In a robot's wrist this piece holds the shaft that brings a bevel gear's drive into the flange reducer, and it must be a unit that can be assembled and adjusted on a bench. Measured from the gears' apex along the shaft, two taper roller bearings of 20 x 42 x 15 mm begin at 38 and 74.7 mm, and the reducer, which runs in oil, begins at 133 mm and reaches back to 102 mm with a 32 mm sleeve; the housing offers a cast room 57 mm across up to 85 mm, a 56 mm bore from there to 118.5 mm, then a 91 mm recess to 131 mm with six M6 threads on a 72 mm circle. The gear loads it with about 1.6 kN at peak and turns at 2,090 rpm, oil must not reach the greased gears, the gear's axial place must adjust by 0.4 mm each way, and 1,500 are needed yearly.

Both bearing seats must share one axis, which suits a turned piece. C45 steel keeps a stiff wall of 5 mm between the 42 mm seats and the 52 mm outside at the gear end.

A 36 mm land, 21.7 mm long, separates the seats. Each outer ring bears against it, so the pair stands back to back and resists the gear's tilt.

The 56 mm spigot centres the cartridge. Its 12 mm flange stops 0.5 mm short of the recess floor, and a shim of 0.1 to 0.9 mm there sets the gear. Six M6 heads are sunk 7 mm, clear of the reducer.

Oil has two ways past. A 47 mm seat at the outer end takes a lip seal on the sleeve. A groove 52 mm across and 3.3 mm wide takes a 2.5 mm O-ring, which the 56 mm bore squeezes by a fifth.

CAD program (build123d, mm):

```python
"""A6 cartridge."""

import math
from typing import NamedTuple
from build123d import *

HAND = 215
EDGE = 0.5  # broken edge
PLAY = 0.04
TIGHT = 0.012
PITCH = {3: 0.5, 4: 0.7, 5: 0.8, 6: 1, 8: 1.25, 10: 1.5, 12: 1.75, 14: 1.5, 16: 2, 18: 1.5, 24: 3}  # ISO 261
CLEAR = {3: 3.4, 4: 4.5, 5: 5.5, 6: 6.6, 8: 9, 10: 11, 12: 13.5, 16: 17.5, 24: 25}  # ISO 273
SINK = {4: 8, 5: 10, 6: 11, 8: 15, 10: 18, 12: 20, 16: 26}  # DIN 974
KEYS = {14: (5, 5, 3), 15: (5, 5, 3), 18: (6, 6, 3.5), 20: (6, 6, 3.5), 25: (8, 7, 4), 32: (10, 8, 5), 35: (10, 6, 3.5), 50: (10, 6, 3.5)}  # DIN 6885: width, height, depth in the shaft; low keys for 35 and 50
BEARINGS = {"6004": (20, 42, 12), "6007": (35, 62, 14), "6201": (12, 32, 10), "61818": (90, 115, 13), "32004": (20, 42, 15), "32005": (25, 47, 15)}
SHIM = 0.5


class Reducer(NamedTuple):
    flange: float
    plate: float
    pilot: float
    inward: float  # pilot's length from the seat toward the motor
    body: float
    outward: float  # seat to output face
    carrier: float
    race: float  # section of the main bearings
    case_pcd: float
    case_screws: int | tuple  # their number, or their angles
    case_screw: int
    out_pcd: float
    out_screw: int
    out_angles: tuple
    through: bool  # the output's screws pass through the carrier
    shaft: float
    gear: float
    crank_circle: float
    ratio: float
    kg: float


PAIRS = (-12, 12)
A6 = Reducer(168, 12, 136, 22, 142, 38, 118, 8, 154, 12, 6, 98, 8, PAIRS, False, 18, 22, 60, 57, 6)
NEAR_FACE = 78
FAR_FACE = -119
SPIGOT = 56
SPIGOT_FLANGE = 90
SPIGOT_PCD = 72
FAR_CARTRIDGE = 52
BEVEL_COLLAR = (26, 2)
GREASE_RING = 0.3
TOOL_FLANGE = (160, 22)
A6_SEAT = HAND - TOOL_FLANGE[1] - A6.outward
SMALL_BEVEL = (2.5, 20, 11, 14, 36)
A6_SEAL = (32, 47, 7)
CROSS_SEAL = (BEVEL_COLLAR[0], 36, 7)  # a lip seal's sizes; this piece has none there, and takes only the 36 as the bore of the land between its bearings
X, Y, Z = Vector(1, 0, 0), Vector(0, 1, 0), Vector(0, 0, 1)
CUT = Mode.SUBTRACT


def polar(r, angle):
    return r * math.cos(math.radians(angle)), r * math.sin(math.radians(angle))


def on(way, x=0, y=0, z=0):
    """The plane through a point that looks along a way."""
    return Plane((x, y, z), x_dir=Y if abs(way.X) > 0.99 else X - way * way.X, z_dir=way)


def ring(plane, pcd, angles):
    """Points on a pitch circle: at the angles given, or so many evenly, half a step off the plane's x."""
    angles = [(k + 0.5) * 360 / angles for k in range(angles)] if isinstance(angles, int) else angles
    return [plane.from_local_coords(polar(pcd / 2, a)) for a in angles]


def outline(points):
    """A face through points (x, y) or (x, y, corner radius)."""
    at, corners = [Vector(p[0], p[1]) for p in points], []
    for k, p in enumerate(points):
        back, ahead = (at[k - 1] - at[k]).normalized(), (at[(k + 1) % len(at)] - at[k]).normalized()
        r, half = p[2] if len(p) > 2 else 0, math.radians(back.get_angle(ahead)) / 2
        corners.append([at[k] + back * r / math.tan(half), at[k] + (back + ahead).normalized() * r * (1 / math.sin(half) - 1), at[k] + ahead * r / math.tan(half)] if r else [at[k]])
    edges = []
    for here, there in zip(corners, corners[1:] + corners[:1]):
        edges += [Edge.make_three_point_arc(*here)] if len(here) > 1 else []
        edges += [Edge.make_line(here[-1], there[0])] if (here[-1] - there[0]).length > 1e-6 else []
    return Face(Wire(edges))


def rectangle(x0, y0, x1, y1, r=0):
    return outline([(x0, y0, r), (x1, y0, r), (x1, y1, r), (x0, y1, r)])


def hull(*circles):
    """The face inside a band round circles (x, y, radius), listed anticlockwise."""
    normals = [math.atan2(b[1] - a[1], b[0] - a[0]) - math.acos((a[2] - b[2]) / math.dist(a[:2], b[:2])) for a, b in zip(circles, circles[1:] + circles[:1])]
    rim = lambda c, t: Vector(c[0] + c[2] * math.cos(t), c[1] + c[2] * math.sin(t))
    edges = []
    for k, c in enumerate(circles):
        start, end = normals[k - 1], normals[k]
        edges += [Edge.make_three_point_arc(rim(c, start), rim(c, start + (end - start) % math.tau / 2), rim(c, end)), Edge.make_line(rim(c, end), rim(circles[(k + 1) % len(circles)], end))]
    return Face(Wire(edges))


def lathe(profile, plane=Plane.XY, mode=Mode.ADD):
    """Revolves (radius, height) points about the plane's normal."""
    return revolve(Plane(plane.origin, plane.x_dir, -plane.y_dir) * outline(profile), Axis(plane.origin, plane.z_dir), mode=mode)


def slab(face, plane, start, end, mode=Mode.ADD, taper=0):
    """Extrudes a face from one height over the plane to another."""
    return extrude(plane.offset(start) * face, abs(end - start), dir=plane.z_dir * math.copysign(1, end - start), mode=mode, taper=taper)


def steps(start, *rows, edge=EDGE, inside=False):
    """A turned contour from rows (diameter, end), with its standing edges broken."""
    way, points, z = -1 if inside else 1, [], start
    for k, (d, end) in enumerate(rows):
        for other, at, sign in ((k - 1, z, 1), (k + 1, end, -1)):
            proud = way * (d - rows[other][0]) / 2 if 0 <= other < len(rows) else math.inf
            points += [(d / 2 - way * edge, at), (d / 2, at + sign * edge)][::sign] if edge and proud > edge + 0.3 else [(d / 2, at)]
        z = end
    return points


class Cut(NamedTuple):
    """A machined feature at some points, cut against its way. kind: face, seat, room, hole, ream, sink, tap, or pocket inside circles."""
    kind: str
    way: Vector
    at: list
    d: float
    depth: float = 0
    inner: float = 0  # the diameter that is open already
    top: float = 0  # how far metal may stand over the points
    lead: float = 0
    circles: tuple = ()
    slope: float = 45  # of the lead-in, from the axis
    drilled: float = 0  # the depth of a drilling that goes on behind a thread
    point: float = 140  # of the drill


def holes(way, at, screw, depth, top=0):
    return Cut("hole", way, at, CLEAR[screw], depth, top=top)


def sinks(way, at, screw, depth, top=0):
    return Cut("sink", way, at, SINK[screw], depth, top=top)


def drill_depth(cut):
    return cut.drilled or cut.depth + (2 * PITCH[cut.d] if cut.kind == "tap" else 1 if cut.kind == "ream" else 0)


def drill_size(cut):
    return round(cut.d - (PITCH[cut.d] if cut.kind == "tap" else 0.2 if cut.kind == "ream" else 0), 2)


def machine(cuts):
    """Takes the machined features out of the part that is being built."""
    for c in cuts.values():
        r, low, point = c.d / 2, -c.depth, 1 / math.tan(math.radians(c.point / 2))
        if c.kind == "pocket":
            tool = Solid.extrude(Pos(0, 0, low) * hull(*c.circles), Z * (c.depth + c.top))
        else:
            core = drill_size(c) / 2
            floor = [(0, -drill_depth(c) - core * point), (core, -drill_depth(c))] + [(core, low), (r, low)] * (c.kind != "hole") if c.kind in ("hole", "tap", "ream") else [(0, low), (r, low)]
            mouth = [(r, -c.lead / math.tan(math.radians(c.slope))), (r + c.lead, 0), (0, 0)] if c.lead else [(r, c.top), (0, c.top)]
            tool = Solid.revolve(Plane.XZ * outline(list(dict.fromkeys(floor + mouth))), 360, Axis.Z)
        add([tool.moved(on(c.way, *p).location) for p in c.at], mode=CUT)


spigot_ring = lambda plane: ring(plane, SPIGOT_PCD, 6)
A6_FRONT = A6_SEAT - A6.inward - 2
A6_FLOOR = A6_FRONT - 12 - SHIM
A6_PILOT_X = 88
BACKLASH = 0.05


class Turned(NamedTuple):
    """Contours along z, then what is milled or drilled, a keyway in the bore, and teeth (module, number, from, to)."""
    outside: list
    inside: list = []
    cuts: dict = {}
    keyed: int = 0
    teeth: tuple = ()
    backlash: float = BACKLASH


def bored(start, *rows):
    return steps(start, *rows, inside=True)


def hub_keyway(shaft):
    """Width, and reach from the axis."""
    width, height, depth = KEYS[shaft]
    return width, shaft / 2 + height - depth + 0.3


def cut_hub_keyway(shaft, start, end):
    width, reach = hub_keyway(shaft)
    slab(rectangle(0, -width / 2, reach, width / 2), Plane.XY, start, end, CUT)


def flank(module, teeth, radius, backlash=BACKLASH):
    """Half the angle of a 20 degree involute tooth at a radius."""
    involute = lambda a: math.tan(a) - a
    base = module * teeth / 2 * math.cos(math.radians(20))
    return math.degrees((math.pi / 2 - backlash / module) / teeth + involute(math.radians(20)) - involute(math.acos(min(base / radius, 1))))


def cut_teeth(module, teeth, start, end, backlash):
    pitch = module * teeth / 2
    root, low, tip = pitch - 1.25 * module, max(pitch * math.cos(math.radians(20)), pitch - 1.25 * module), pitch + 1.1 * module
    radii = [low + (tip - low) * k / 4 for k in range(5)]
    sides = [[Vector(*polar(r, 180 / teeth + side * (180 / teeth - flank(module, teeth, r, backlash)))) for r in [root] * (low > root) + radii] for side in (-1, 1)]
    gap = Wire([*(Edge.make_spline(s[-5:]) for s in sides), *(Edge.make_line(s[0], s[1]) for s in sides if low > root), Edge.make_line(sides[0][0], sides[1][0]), Edge.make_three_point_arc(sides[0][-1], polar(tip, 180 / teeth), sides[1][-1])])
    tool = Solid.extrude(Pos(0, 0, start - 1) * Face(gap), Z * (end - start + 2))
    add([tool.rotate(Axis.Z, 360 * k / teeth) for k in range(teeth)], mode=CUT)


def taper_seats(tapers, end):
    """Rows of the bore for two 32004 that stand back to back."""
    return (SEAT_6004, tapers[0] + TAPER), (CROSS_SEAL[1], tapers[1]), (SEAT_6004, end)


def flange_screws(top, under):
    """Six sunk holes through a shimmed flange."""
    return {"sinks": sinks(Z, spigot_ring(on(Z, z=top)), 6, 7), "holes": holes(Z, spigot_ring(on(Z, z=top - 7)), 6, top - 7 - under)}


SEAT_6004 = BEARINGS["6004"][1] - TIGHT
TAPER = BEARINGS["32004"][2]
NEAR_TAPERS = (SMALL_BEVEL[4] + BEVEL_COLLAR[1], NEAR_FACE - GREASE_RING - TAPER)  # where each bearing of a pair begins, from the bevel's apex
FAR_TAPERS = (-FAR_FACE - FAR_CARTRIDGE, -FAR_FACE - GREASE_RING - TAPER)
A6_TAPERS = (NEAR_TAPERS[0], NEAR_TAPERS[0] + FAR_TAPERS[1] - FAR_TAPERS[0])
A6_GROOVE = (52, 108, 111.3)
A6_BLANK = Turned(steps(A6_TAPERS[0], (SPIGOT - 4, A6_PILOT_X), (SPIGOT - PLAY, A6_FLOOR + SHIM), (SPIGOT_FLANGE, A6_FRONT)),
                  bored(A6_TAPERS[0], *taper_seats(A6_TAPERS, A6_TAPERS[1] + TAPER + 1), (43, A6_FRONT - A6_SEAL[2]), (A6_SEAL[1], A6_FRONT)), flange_screws(A6_FRONT, A6_FLOOR + SHIM))
A6_CARTRIDGE = A6_BLANK._replace(outside=A6_BLANK.outside[:5] + steps(0, (SPIGOT - PLAY, A6_GROOVE[1]), A6_GROOVE[::2], (SPIGOT - PLAY, A6_FRONT), edge=0)[1:-1] + A6_BLANK.outside[5:])
t = A6_CARTRIDGE

start, end = t.outside[0][1], t.outside[-1][1]
blind = t.inside and t.inside[-1][0] == 0
with BuildPart() as p:
    lathe(t.outside + [(0, end)] * (blind or not t.inside) + (t.inside[::-1] or [(0, start)]))
    if t.keyed:
        cut_hub_keyway(t.keyed, start, end)
    if t.teeth:
        cut_teeth(*t.teeth, t.backlash)
    machine(t.cuts)

result = p.part
```
